To load cleats, the user unhooks the feed spring from the pusher with a finger, and hooks it on again afterward. Design the link between the two.

Datum is the pusher's rear end, at the middle of its web and level with the spring's axis. The web is 2.6 mm thick and reaches 8 mm below and 15 mm above that level. The spring runs forward alongside, its axis 7 mm to one side of the web's middle. It is 6 mm in diameter, of 0.7 mm wire with a hook at its end, and pulls with 3 to 16 N. When released it draws the link against the body's open end, and the user must still be able to catch hold of it.

The link is handled with gloves on dusty sites, and 4,000 a year are needed. No press tool is planned for it.

Without a press tool, this is laser-cut strip with a few bends: DC01, 1.5 mm thick, tumbled and zinc plated. It is 15 mm wide, because the web reaches only 8 mm below the spring's level.

The strip lies flat beside the web. An 8 mm tongue, cut out of its middle, bends round the pusher's end and 8 mm forward along the other side. The gap is 3.1 mm for the 2.6 mm web, so it hooks on easily, and the spring's pull keeps it there.

At the front the strip bends outward 30° over 9.5 mm. That brings its tip to the spring's axis, 7 mm out. A 3 mm eye, centred 3 mm behind the tip, takes the hook. At the rear a 14 mm tab stands out for the finger.

Cutting the tongue free leaves two legs 2 mm wide. The spring pulls 4.7 mm off their middle: 16 · 4.7 / (2 · 2 · 1.5² / 6) = 50 MPa, which mild steel bears.

The model, in CadQuery:

```python
"""Connector. A plate with a finger tab, a nose for the spring, and a tongue lanced out to hook over the pusher's end."""

import math

import cadquery as cq

HOOK_T, HOOK_R, HOOK_W, HOOK_BACK, HOOK_TAB, HOOK_GAP = 1.5, 0.75, 15, 9, 14, 1.55
HOOK_KNEE, HOOK_ANGLE, HOOK_NOSE, HOOK_EYE, HOOK_WINDOW = 15, 30, 9.5, 3, 14.5
TONGUE_W, TONGUE_L = 8, 8

t, z, root = HOOK_T, HOOK_GAP + HOOK_T / 2, HOOK_R + HOOK_T
c, s = math.cos(math.radians(HOOK_ANGLE)), math.sin(math.radians(HOOK_ANGLE))
nose = cq.Plane(origin=(-HOOK_KNEE, 0, -z), xDir=(c, 0, s), normal=(-s, 0, c))
tip = nose.toWorldCoords((-HOOK_NOSE, 0, 0))
knee = t / 2 * math.tan(math.radians(HOOK_ANGLE / 2))


def bent_strip(outline, width, inner, outer):
    """A strip of sheet from its side outline, with its inner and outer corners rounded."""
    strip = cq.Workplane("XZ", origin=(0, width / 2, 0)).polyline(outline).close().extrude(width)
    for corners, radius in ((inner, HOOK_R), (outer, root)):
        for px, pz in corners:
            strip = strip.edges(cq.selectors.NearestToPointSelector((px, 0, pz))).fillet(radius)
    return strip


top, bottom = -z + t / 2, -z - t / 2
plate_outer = [(-HOOK_KNEE - knee, top), (HOOK_BACK + t / 2, top)]
plate_inner = [(HOOK_BACK - t / 2, bottom), (-HOOK_KNEE + knee, bottom)]
plate = bent_strip(
    [
        (tip.x - s * t / 2, tip.z + c * t / 2),
        *plate_outer,
        (HOOK_BACK + t / 2, -z - HOOK_TAB),
        (HOOK_BACK - t / 2, -z - HOOK_TAB),
        *plate_inner,
        (tip.x + s * t / 2, tip.z - c * t / 2),
    ],
    HOOK_W,
    plate_inner,
    plate_outer,
)
window = cq.Workplane("XY").box(HOOK_WINDOW + t, TONGUE_W + 2 * t, 2 * t).translate(
    (root + t - (HOOK_WINDOW + t) / 2, 0, -z)
)

tongue = bent_strip(
    [
        (root + t, bottom),
        (0, bottom),
        (0, z - t / 2),
        (-TONGUE_L, z - t / 2),
        (-TONGUE_L, z + t / 2),
        (t, z + t / 2),
        (t, top),
        (root + t, top),
    ],
    TONGUE_W,
    [(0, z - t / 2), (t, top)],
    [(0, bottom), (t, z + t / 2)],
)
hook = plate.cut(window).union(tongue)

for plane, length, width in ((nose, HOOK_NOSE, HOOK_W), (cq.Plane.XY(origin=(0, 0, z)), TONGUE_L, TONGUE_W)):
    for side in (1, -1):
        corner = (
            cq.Workplane(plane)
            .polyline(
                [
                    (-length, side * width / 6),
                    (-2, side * width / 2),
                    (-length - 1, side * width / 2),
                    (-length - 1, side * width / 6),
                ]
            )
            .close()
            .extrude(t, both=True)
        )
        hook = hook.cut(corner)

eye = cq.Workplane(nose).center(HOOK_EYE - HOOK_NOSE, 0).circle(HOOK_EYE / 2).extrude(t, both=True)

result = hook.cut(eye)
```
